Torque reaches the impeller of this pump through a closed plastic wall. The inner half of that magnetic coupling is still to be designed.

- Outer half: eight magnets, alternately north and south, on a 64 mm bore and 45 mm long. The two halves should face each other over that whole length.
- Between them stands a fixed shell with a bore of 56.1 mm at its narrowest. Inside it, allow 1 mm of liquid and a 2 mm plastic skin all round the part.
- Within the part sits a sleeve bearing, 16 mm across, in a plastic wall about 3 mm thick.
- Rated torque is 0.82 N m at 2,900 rpm. The coupling must not slip below 1.6 N m.
- Plastic is moulded round the part, which must not turn inside it.
- Liquid up to 80 °C outside the skin.
- Low cost matters more than short length. Output is 6,000 pumps a year, with one in each.

With 45 mm of length available, ferrite can do this work. Rare-earth magnets would be shorter, but cost far more and rust if the skin leaks.

The shell leaves 56.1 - 2 - 4 = 50.1 mm, so the ring is 50 mm outside, with 7 mm to the outer magnets. The bearing and its plastic wall set the 22 mm bore. Eight poles match the outer half. Each is π × 50 / 8 = 19.6 mm wide, nearly three times the gap, so enough of the field crosses it. The powder is pressed in an eight-pole field, which lets the flux close inside the 14 mm wall without an iron core. I estimate slip at 2.4 N m, to be tested.

Plastic does not bond to ferrite. Two notches across the front face, 6 mm wide and 1.5 mm deep, therefore key the ring. At slip their flanks bear 2,400 / (2 × 18 × 21) = 3.2 MPa.

After sintering, the outside is ground so that the ring fits its mould.

The part in OpenSCAD (millimetres):

```openscad
// Driven magnet.

$fn = 96;

NOTCH = [6, 1.5];
MAGNET_L = 45;
DRIVEN_ID = 22;
DRIVEN_OD = 50;

stock = 0;
eps = 0.01;

module ring(bore, d, length) {
    difference() {
        cylinder(d = d, h = length);
        translate([0, 0, -eps])
            cylinder(d = bore, h = length + 2 * eps);
    }
}

difference() {
    ring(DRIVEN_ID, DRIVEN_OD + 2 * stock, MAGNET_L);

    // the capsule keys into these notches
    translate([-DRIVEN_OD, -NOTCH[0] / 2, -eps])
        cube([2 * DRIVEN_OD, NOTCH[0], NOTCH[1] + eps]);
}
```
